A goal counter stands on a narrow shelf above each goal of a toy football table. The shelf is 312 mm long and reaches 45 mm from the goal wall's front face to a board that slopes down at 68° from level; both neighbours are 9 mm thick, and the corners should show no raw edge. On a line 19.5 mm from the goal wall's front face, the counter has two glued pegs, 3.1 mm thick and 8 mm long, at ±35 mm from the middle, and two 2.9 mm screws with 5.5 mm heads that come from below at ±103 mm. A child may pull up on one screw with 90 N. Yearly need: 100,000, for indoor use.

Foil-faced MDF of 9 mm matches the neighbours, so mitres can close both corners. The edge at the goal wall is cut at 45°. The other corner turns through 68°, so each board there takes half, 34°. The section is constant, and the board is sawn as a strip.

The thickness also holds the full 8 mm of a peg.

Four 3.2 mm holes go straight through, drilled in one jig. One size suits both jobs: it leaves a thin film of glue round the pegs, and lets the screws pass freely so that they pull the counter down.

Under a 90 N pull, a screw head bears on a ring from 3.2 to 5.5 mm, which is 15.7 mm². That is 5.7 MPa on the underside, acceptable for MDF without a washer.

The model, in OpenSCAD:

```openscad
// Top board.

$fn = 96;

WIDTH = 336;
SIDE_T = 12;
INSIDE = WIDTH - 2 * SIDE_T;
SMALL_CLEAR_D = 3.2;
GOAL_X = 280;
END_X = 344;
DECK_Z = 207;
KNEE_Z = 160;
SLOPE = 68;
BOARD_T = 9;
SLOPE_W = (DECK_Z - KNEE_Z) / sin(SLOPE);
DECK_W = END_X - GOAL_X - SLOPE_W * cos(SLOPE);
DECK_MITRE = BOARD_T * tan(SLOPE / 2);
SCORER_X = 299.5;
BLOCK_Y = 103;
PEG_Y = 35;
SCORER_HOLES = [for (s = [-1, 1], y = [PEG_Y, BLOCK_Y]) [SCORER_X - GOAL_X, s * y]];
eps = 0.01;

// Section of a board: its face runs from the origin, and its back is shorter by the two mitres.
module mitred(width, first, second) {
    polygon([[0, 0], [first, -BOARD_T], [width - second, -BOARD_T], [width, 0]]);
}

module top_board() {
    difference() {
        rotate([90, 0, 0])
            linear_extrude(height = INSIDE, center = true)
                mitred(DECK_W, BOARD_T, DECK_MITRE);

        for (p = SCORER_HOLES)
            translate([p[0], p[1], -BOARD_T - eps])
                cylinder(d = SMALL_CLEAR_D, h = BOARD_T + 2 * eps);
    }
}

top_board();
```
